A small brushless motor, 15 W at 4,000 rpm, hangs shaft down in a laboratory shaker and drives the crank through a round belt. This is the pulley on its shaft.

Measure from the motor's mounting face, downward. The shaft is 5 mm across and ends at 22 mm; from 7 mm on it has a flat 0.5 mm deep. The motor's plate and screw heads take up the first 5.5 mm. The belt is a 3 mm polyurethane cord that runs at 10 mm. Its centre line must lie on a 28 mm circle, as the crank's pulley has 56 mm and the ratio is 2:1.

Posts leave a radius of 20 mm free round the shaft, and the chassis deck is at 29 mm. The pulley must come off for service. It runs dry, at room temperature or a little above. 2,000 a year.

The load is small: 15 W at 4,000 rpm is 0.036 N m, or 2.6 N of useful pull at the belt. Aluminium is enough, and the pulley is turned from bar, so bore and groove run true to each other.

The groove has a radius of 1.65 mm for the 1.5 mm radius of the cord, and its bottom lies 12.5 mm from the axis. That puts the cord's centre at 14 mm, as the ratio needs. The rim is 28.3 mm across and 6 high, with the groove in its middle. Its upper face stays 1.6 mm below the motor's screw heads.

An M4 set screw on the shaft's flat drives the pulley and lets it come off. It sits in a hub 7 mm long below the rim, away from the belt. At 17 mm across, the hub gives 6 mm of thread, and a 6 mm screw doesn't stick out. The pulley must slide 15 mm to clear the shaft's end, and the deck is 9 mm below the hub, so the motor is first lifted out with its plate.

The model, in FreeCAD:

```python
"""Motor pulley, drawn upside down.

z = 0 is the rim's upper face, 7 mm below the motor's mounting face; z runs down the shaft.
"""

import FreeCAD as App
import Part
from FreeCAD import Vector

PULLEY_LIP = 0.15
BELT_D = 3
BELT_GROOVE_R = 1.65
SMALL_PULLEY = (28, 17, 5)
SMALL_HEIGHTS = (3, 6, 7)


def pulley(cord_d, hub_d, bore, cord_z, rim_h, hub_h):
    rim = Part.makeCylinder(cord_d / 2 + PULLEY_LIP, rim_h)
    hub = Part.makeCylinder(hub_d / 2, rim_h + hub_h)
    body = rim.fuse(hub).removeSplitter()

    groove = Part.makeTorus(
        (cord_d - BELT_D) / 2 + BELT_GROOVE_R, BELT_GROOVE_R, Vector(0, 0, cord_z)
    )
    shaft = Part.makeCylinder(bore / 2, rim_h + hub_h)
    screw = Part.makeCylinder(
        2, hub_d, Vector(0, 0, rim_h + hub_h / 2), Vector(0, 1, 0)
    )
    return body.cut(groove).cut(shaft).cut(screw)


result = pulley(*SMALL_PULLEY, *SMALL_HEIGHTS)
Part.show(result)
```
